The undercarriage of a 15 t seabed excavator has a welded centre box. This part closes it on top and carries the slewing pedestal. Sizes are in mm from the slewing axis.

- Below: two cross webs, 30 thick, with outer faces 560 ahead and behind; two long webs lying from 490 to 520 to each side.
- Above: a round pedestal wall, 1,040 outside and 1,000 inside.
- At each side, 540 out, a sloping plate is welded on.
- A rotary union hangs underneath. Its 160 body passes up through the part; its 20 thick flange has four M12 screws on a 205 circle, at 45° to the axes.
- Load through the pedestal: about 290 kN·m of tilting and 35 kN·m of slewing.
- Sea water to 1,000 m; the box must flood. Two a year.

The part joins four webs, a ring wall and two side plates, so a flat S355 plate does it: flame-cut, then drilled and tapped. It measures 1,160 × 1,080 × 30. The length runs 20 past each cross web, which leaves a ledge for a fillet weld; the width ends where the sloping plates begin.

Tilting puts 4 × 290 / (π × 1.02²) = 355 kN per metre into the pedestal wall. At the sides the wall stands over the long webs, and ahead and behind it comes within 10 of the cross webs. On the diagonals the plate must bridge to them; that bending is still to be checked.

The middle hole is 164, which clears the union by 2 all round. The four M12 threads go through the 30 plate, so the union can be screwed on from below. Two 60 holes, 330 ahead and behind, let air out and water in.

CAD program (build123d, mm):

```python
"""Centre top."""

import math
from build123d import *

def sin(angle):
    return math.sin(math.radians(angle))


def cos(angle):
    return math.cos(math.radians(angle))


def polar(radius, angle, centre=(0, 0)):
    return (centre[0] + radius * cos(angle), centre[1] + radius * sin(angle))


def bolt_circle(diameter, count, first=0, centre=(0, 0)):
    return [polar(diameter / 2, first + 360 * k / count, centre) for k in range(count)]


def grid(xs, ys):
    return [(x, y) for x in xs for y in ys]


def either(size, middle=0):
    return (middle - size, middle + size)


CENTRE_X = 560
CENTRE_T = 30
SHOULDER_Y = 540
EAVES = 20
UNION_D = 160
UNION_SCREWS = bolt_circle(205, 4, 45)


def holes(diameter, places, origin=(0, 0)):
    """Round holes in the open sketch."""
    with Locations(*[(origin[0] + place[0], origin[1] + place[1]) for place in places]):
        Circle(diameter / 2, mode=Mode.SUBTRACT)


with BuildPart() as plate:
    with BuildSketch():
        Rectangle(2 * (CENTRE_X + EAVES), 2 * SHOULDER_Y)
        holes(UNION_D + 4, [(0, 0)])
        holes(12, UNION_SCREWS)
        holes(60, grid(either(330), [0]))
    extrude(amount=CENTRE_T)

result = plate.part
```
